Three collars keep a hexagon shaft in place in a combat robot's beater. Two sit against carriers between the bars. The third fills the gap between the last carrier and a bearing, and sets the end play.
- Shaft: 12.7 mm across flats, turning at 10,800 rpm.
- End gap: 14.4 mm from carrier to bearing. It varies by about a millimetre, as the beater is welded. Wanted play: 0.1 mm.
- Bearing: the inner ring turns with the shaft and is 19 mm outside. The fixed outer ring begins at 19.2 mm and must not be touched.
- Between the bars, the room ends 43 mm from the shaft's axis.
- Adjustable with a hexagon key; one design for all three places, so three a year.

The varying gap rules out a fixed spacer. The collar is 13.1 mm long, so in a 14.4 mm gap it can slide out by 1.2 mm and still leave 0.1 mm of play. An M5 set screw then locks it on a flat of the shaft.

It is turned from C45 steel, so that the thread stands repeated tightening. At 28.5 mm outside diameter there is 7.9 mm of wall over the flat, the length of an M5 x 8 screw, which therefore ends about flush.

The last 0.8 mm is a boss of 18 mm diameter. It bears on the bearing's inner ring and stays clear of the outer one. The bore is broached to 12.8 mm across flats. Between the bars the boss points away from the carrier and does no harm, so the same collar serves all three places.

CAD program (CadQuery, mm):

```python
"""Beater collar."""

import math

import cadquery as cq

HEX = 12.7  # 1/2 in hexagon shafting
HEX_BORE = HEX + 0.1
LEAD_IN = 0.4
RAIL_X = 105
BOSS_L = 0.8
BAR_L = 178
HEX_FLANGE_T = 1.6
END_PLAY = 0.1
SIDE_ROOM = RAIL_X - HEX_FLANGE_T - END_PLAY - BAR_L / 2
TAKE_UP = 1.2  # the end collar slides out to set the end play, whatever the welded length
COLLAR_D, COLLAR_L, BOSS_D = 28.5, SIDE_ROOM - TAKE_UP, 18


def hex_bar(flats, length):
    return cq.Workplane("XY").polygon(6, flats / math.cos(math.pi / 6)).extrude(length)


def bossed_ring(outside, boss, length):
    """Still without its bore; the boss is on top."""
    return (
        cq.Workplane("XY")
        .circle(outside / 2)
        .extrude(length - BOSS_L)
        .edges("%CIRCLE")
        .chamfer(LEAD_IN)
        .faces(">Z")
        .workplane()
        .circle(boss / 2)
        .extrude(BOSS_L)
    )


SET_SCREW_Z = (COLLAR_L - BOSS_L) / 2

result = (
    bossed_ring(COLLAR_D, BOSS_D, COLLAR_L)
    .cut(hex_bar(HEX_BORE, COLLAR_L))
    .copyWorkplane(cq.Workplane("ZX", origin=(0, COLLAR_D / 2, SET_SCREW_Z)))
    .hole(5, COLLAR_D / 2)
)
```
